- Carries a headlamp and a red lamp on the slanting left front corner of a vehicle body.
- Datum: x ahead of the vehicle's middle, y to the left, z above ground, in mm.
- Body corner: an upright aluminium skin whose outside passes through (1526, 447) and (1323, 638) in plan.
- Lamp leads leave it by a 24 mm hole at (1440, 525), z 735, which must be covered.
- Headlamp: 1.2 kg, its centre 108 above a level seat at z 777. One M10 screw from below at (1470, 588), through a 5 mm stiffener under the seat; its lead enters 28 behind the screw.
- Red lamp: 90 across, facing forward at x 1528, centred at y 575, z 724. M5 threads 28 to each side, lead in the middle.
- Rain, road shake. 20 a year.

The body skin already closes one side, so three faces are enough: a level triangle for the headlamp, a front wall for the red lamp and an outer side wall. They are one piece of 2 mm 5052 sheet, laser-cut, with both walls folded down from the triangle. The upright corner between them is an open seam, its inner edges 0.6 mm apart, welded shut together with the 5.5 mm bend relief at its top. The same alloy as the body lets the open edges be welded to it.

The walls are 101 mm deep, just enough for the 90 mm red lamp. The bottom stays open: the M10 screw and the red lamp's screws are tightened from there, and water runs out.

The top has an 11 mm hole for the headlamp's screw and a 10 mm one for a lead grommet. The front has two 5.5 mm screw holes and a 12 mm hole for the lead. Tumbling breaks the edges before welding and powder coat.

CAD program (CadQuery, mm):

```python
"""Lamp pod left."""

import math
import cadquery as cq

CLEAR = {3: 3.4, 4: 4.5, 5: 5.5, 6: 6.6, 8: 9, 10: 11, 12: 13.5, 14: 16}  # clearance holes


def both(size):
    return (-size, size)


SKIN, SEAM = 2, 0.8
NOSE_X = 1580
SIDE_Y = 754
NOSE_Y = 394
TEMPLE_X = 1196
POD_X = 1526
POD_Y = 638
POD_ZS = (674, 775)
LAMP_AT = (1470, 588)
RED_LAMP_AT = (575, 724)

BEND = 1.25 * SKIN  # inside radius
RELIEF = 1.5 * SKIN  # where the two bends meet
SLOPE = (SIDE_Y - NOSE_Y) / (NOSE_X - TEMPLE_X)
FLANK_Y = NOSE_Y + SKIN * math.hypot(1, SLOPE)  # outside of the flank's skin, at the nose


def flank_y(x):
    return FLANK_Y + SLOPE * (NOSE_X - x)


def flank_x(y):
    return NOSE_X - (y - FLANK_Y) / SLOPE


def make_lamp_pod_left():
    bottom, top = POD_ZS
    bend_x, bend_y, bend_z = POD_X - BEND, POD_Y - BEND, top - BEND
    front_start, front_end = flank_y(bend_x), bend_y - RELIEF
    side_start, side_end = flank_x(bend_y), bend_x - RELIEF

    # the flats
    lid = (
        cq.Workplane("XY", origin=(0, 0, top))
        .polyline([(side_start, bend_y), (bend_x, front_start), (bend_x, front_end), (side_end, bend_y)])
        .close()
        .extrude(SKIN)
    )
    front_y, side_x = flank_y(POD_X), flank_x(POD_Y)
    front = cq.Workplane("XY", origin=(POD_X, front_y, bottom)).box(
        SKIN, POD_Y - SEAM / 2 - front_y, bend_z - bottom, centered=False
    )
    side = cq.Workplane("XY", origin=(side_x, POD_Y, bottom)).box(
        POD_X - SEAM / 2 - side_x, SKIN, bend_z - bottom, centered=False
    )

    # the bends, from the top of each wall up to the lid
    walls_top = cq.Workplane("XY", origin=(0, 0, bend_z))
    front_bend = (
        walls_top.moveTo(POD_X, front_start)
        .lineTo(POD_X + SKIN, front_start)
        .lineTo(POD_X + SKIN, front_end)
        .lineTo(POD_X, front_end)
        .close()
        .revolve(90, (bend_x, front_end), (bend_x, front_start))
    )
    side_bend = (
        walls_top.moveTo(side_start, POD_Y)
        .lineTo(side_end, POD_Y)
        .lineTo(side_end, POD_Y + SKIN)
        .lineTo(side_start, POD_Y + SKIN)
        .close()
        .revolve(90, (side_start, bend_y), (side_end, bend_y))
    )
    pod = lid.union(front_bend).union(side_bend).union(front).union(side)

    # lamp holes
    lid_plane = cq.Workplane("XY", origin=(0, 0, top))
    pod = pod.cut(lid_plane.moveTo(*LAMP_AT).circle(CLEAR[10] / 2).extrude(SKIN))
    pod = pod.cut(lid_plane.moveTo(LAMP_AT[0] - 28, LAMP_AT[1]).circle(10 / 2).extrude(SKIN))

    # red lamp holes
    front_plane = cq.Workplane("YZ", origin=(POD_X, 0, 0))
    pod = pod.cut(
        front_plane.pushPoints([(RED_LAMP_AT[0] + dy, RED_LAMP_AT[1]) for dy in both(28)])
        .circle(CLEAR[5] / 2)
        .extrude(SKIN)
    )
    return pod.cut(front_plane.moveTo(*RED_LAMP_AT).circle(12 / 2).extrude(SKIN))


result = make_lamp_pod_left()
```
